Design the lower half of the flight controller's case. Datum: the case's centre on the frame plate, y along the aircraft.

The board is 32 x 72 mm, with holes at (±12, ±31.5) and up to 4 mm of parts and solder underneath. Four 2.2 mm tapping screws come down through a lid and the board, and reach 4.7 mm below the board's underside. The lid follows your outline.

The case floats on four soft pads, 10 mm square and 4 mm thick, stuck at (±11, ±29). It must not touch its neighbours, or vibration reaches the sensors: 6 mm posts at (±22.5, ±22.5), nuts 5.8 mm over their corners at (±21.9, ±37.5), and screw heads 1.7 mm high at (0, ±38) and (±10.5, ±20.5). We make 150 a year.

At 150 a year a mould would not pay, and the load is only a light board, so I print it in PA12 powder, open side up.

The posts leave 39 mm between them. A tray 35 mm wide clears them by 2 mm a side and the nuts by 1.5. It is 75 mm long and reaches over all six screw heads, with 2.3 mm of air above them thanks to the pads. Walls and floor are 1.2 mm, which leaves an inside of 32.6 x 72.6, just larger than the board.

The board rests on four 6 mm bosses as high as the rim, 6.5 mm. That gives 5.3 mm beneath it for the 4 mm of parts. Each boss has a 1.7 mm pilot, 5.5 mm deep, so the screws stop 0.8 mm short of its end. The flat floor gives the pads their full 10 mm square to stick to.

CAD program (CadQuery, mm):

```python
"""Flight tray. z = 0 is its underside, 4 mm above the frame plate; x and y are the brief's."""

import cadquery as cq

CASE_W = 35
CASE_L = 75
CASE_WALL = 1.2
CASE_SEAM = 6.5
CASE_CORNER = 3.5
FLIGHT_HOLES = [(x, y) for y in (-31.5, 31.5) for x in (-12, 12)]
BOSS_D = 6
PILOT_22 = 1.7

tray = (
    cq.Workplane("XY")
    .box(CASE_W, CASE_L, CASE_SEAM, centered=(True, True, False))
    .edges("|Z")
    .fillet(CASE_CORNER)
    .faces(">Z")
    .shell(-CASE_WALL)
)
bosses = cq.Workplane("XY").pushPoints(FLIGHT_HOLES).circle(BOSS_D / 2).extrude(CASE_SEAM)
pilots = (
    cq.Workplane("XY")
    .workplane(offset=1)
    .pushPoints(FLIGHT_HOLES)
    .circle(PILOT_22 / 2)
    .extrude(CASE_SEAM)
)

result = tray.union(bosses).cut(pilots)
```
